Front cover of a wall-side charging dock for a cleaning robot. Datum: the floor at the middle of the front face; x sideways, y back, z up, in mm.
- Charging contacts: two sprung sliders at x ±58, z 108, each 43 wide and up to 19.3 high in the cover, travelling 8. A 48 x 24 flange must stop against the cover at y 12.5.
- Circuit board: front at y 23, screws at x ±58, z 88 and 130. Three infrared LEDs at x 0 and ±22, z 146.
- A dark pane 80 wide and 1.5 thick covers the LEDs from z 130 up and over the top edge.
- Metal frame: 195 wide, up to z 165.5, back at y 100. Screws at x ±76, z 22 enter from behind, through an upstand at y 13.
- The base's top is at z 10. The mains lead enters at the right, z 63.5.
- A mains charger sits inside: flame-retardant material.
- 2,000 a year.

Mains inside and a robot nudging the front call for a closed, tough shell. I mould it in PC-ABS of V0 grade, 3 mm thick and open at the back, so the core leaves rearward and no slides are needed. It measures 204 x 100 mm and rises from the base to 169 mm above the floor, with 0.6° of draft and edges rounded to 11 mm.

Each contact runs in a sleeve 12.5 mm deep with walls of about 2 mm. The sleeve guides the slider, and its rear end is the stop for the flange. Four bosses hold the board at 23 mm, and two more take the frame's screws from behind, so no screw shows at the front. The board's screw holes go 20 mm deep, down to the front wall: at 13 mm, the bosses would be solid for 7 mm behind it and leave sink marks on the face.

A recess 1.5 mm deep and 0.2 mm wider all round sets the pane flush, and it wraps over the top edge. Behind it the wall stays, with a 10 mm hole for each LED, so the pane has a broad seat for glue. A notch at the rear right edge passes the mains lead.

CAD program (CadQuery, mm):

```python
"""Dock housing."""

import math
import cadquery as cq

DRAFT = 0.5
DOCK_W = 204
DOCK_D = 100
DOCK_H = 169
DOCK_EDGE = 11
FOOT_H = 10
CONTACT_X = 58
CONTACT_Z = 108
CONTACT_W = 43
CONTACT_H = 18
SLEEVE_Y = 12.5
DOCK_BOARD_Y = 23
DOCK_BOARD_Z = 122
DOCK_BOARD_HOLES, BEACON_LEDS, BEACON_LED_Z = [(x, z) for x in (-58, 58) for z in (-34, 8)], (-22, 0, 22), 146
DOCK_SCREWS = [(-76, 22), (76, 22)]
UPSTAND_Y = 13
CORD_Z = 63.5
SIDES = (1, -1)


def tan(angle): return math.tan(math.radians(angle))


def at_y(y): return cq.Workplane("XZ", origin=(0, y, 0))


def outline(w, h, r, x, z, grow=0, corners=None):
    """Rectangle with rounded corners, grown all round."""
    return (
        cq.Sketch()
        .push([(x, z)])
        .rect(w + 2 * grow, h + 2 * grow)
        .reset()
        .vertices(corners)
        .fillet(r + grow)
    )


def drafted(y, depth, angle, grow, w, h, r, x, z, corners=None):
    """Runs an outline from y toward the back so that it narrows by the draft angle."""
    near = outline(w, h, r, x, z, grow, corners)
    far = outline(w, h, r, x, z, grow - depth * tan(angle), corners)
    return at_y(y).placeSketch(near, far.moved(cq.Location(cq.Vector(0, 0, -depth)))).loft(ruled=True)


def posts(y, spots, d, depth, draft):
    """Round posts from y toward the back, or the front if depth is negative; they narrow on the way."""
    length = abs(depth)
    post = cq.Solid.makeCone(
        d / 2, d / 2 - length * tan(draft), length,
        cq.Vector(0, 0, 0), cq.Vector(0, 0, -math.copysign(1, depth)),
    )
    return at_y(y).pushPoints(spots).eachpoint(lambda loc: post.moved(loc), True)


DOCK_WALL = 3


def dock_body(inset):
    """The housing's outside, or with an inset the room in it; open at the back."""
    lean = DOCK_D * tan(0.6)
    top, bottom = DOCK_H - lean, -20
    return (
        drafted(
            inset, DOCK_D - inset, -0.6, -inset,
            DOCK_W - 2 * lean, top - bottom, DOCK_EDGE + 1, 0, (top + bottom) / 2, ">Y",
        )
        .faces("<Y")
        .edges("not <Z")
        .fillet(DOCK_EDGE - inset)
    )


def dock_rear():
    """What lies behind the housing, seen from the side: its top rounds off toward the wall."""
    top, r = DOCK_H + 0.3, 9
    return (
        cq.Workplane("YZ")
        .moveTo(DOCK_D, -30)
        .lineTo(DOCK_D + 30, -30)
        .lineTo(DOCK_D + 30, DOCK_H + 30)
        .lineTo(DOCK_D - DOCK_EDGE, DOCK_H + 30)
        .lineTo(DOCK_D - DOCK_EDGE, top)
        .lineTo(DOCK_D - r, top)
        .tangentArcPoint((DOCK_D, top - r), relative=False)
        .close()
        .extrude(130, both=True)
    )


def dock_window_outline(grow):
    return drafted(-2, 24, 1, grow, 80, 70, 10, 0, 165)


def dock_board_screws(): return [(x, DOCK_BOARD_Z + z) for x, z in DOCK_BOARD_HOLES]


def contact_slot(x): return CONTACT_W + 1, CONTACT_H + 2, 2, x, CONTACT_Z


def make_dock_housing():
    inner = DOCK_WALL - 1
    below = (
        cq.Workplane("YZ")
        .polyline([(-5, FOOT_H + 1), (DOCK_D, FOOT_H), (DOCK_D, -30), (-5, -30)])
        .close()
        .extrude(110, both=True)
    )
    leds = at_y(0).pushPoints([(x, BEACON_LED_Z) for x in BEACON_LEDS]).circle(5).extrude(-DOCK_WALL)
    housing = (
        dock_body(0)
        .cut(dock_body(DOCK_WALL))
        .cut(below)
        .cut(dock_rear())
        .cut(dock_window_outline(0.2).cut(dock_body(1.5)))
        .cut(leds)
    )
    for side in SIDES:  # sleeves of the contacts
        slot = contact_slot(side * CONTACT_X)
        housing = housing.union(drafted(inner, SLEEVE_Y - inner, 1, 2.2, *slot))
        housing = housing.cut(drafted(0, SLEEVE_Y, DRAFT, 0.11, *slot))
    housing = (
        housing
        .union(posts(inner, dock_board_screws(), 6.2, DOCK_BOARD_Y - inner, DRAFT))  # bosses
        .cut(posts(DOCK_BOARD_Y, dock_board_screws(), 2.4, DOCK_WALL - DOCK_BOARD_Y, 0.6))  # down to the wall, against sink marks
        .union(posts(inner, DOCK_SCREWS, 6.4, UPSTAND_Y - inner, DRAFT))
        .cut(posts(UPSTAND_Y, DOCK_SCREWS, 2.4, -10, 0.6))
    )
    # notch for the mains cord
    notch = (
        cq.Workplane("YZ", origin=(90, 0, 0))
        .polyline([(82, CORD_Z - 5.2), (110, CORD_Z - 5.7), (110, CORD_Z + 5.7), (82, CORD_Z + 5.2)])
        .close()
        .extrude(20)
        .edges("|X and <Y")
        .fillet(3)
    )
    return housing.cut(notch)


result = make_dock_housing()
```
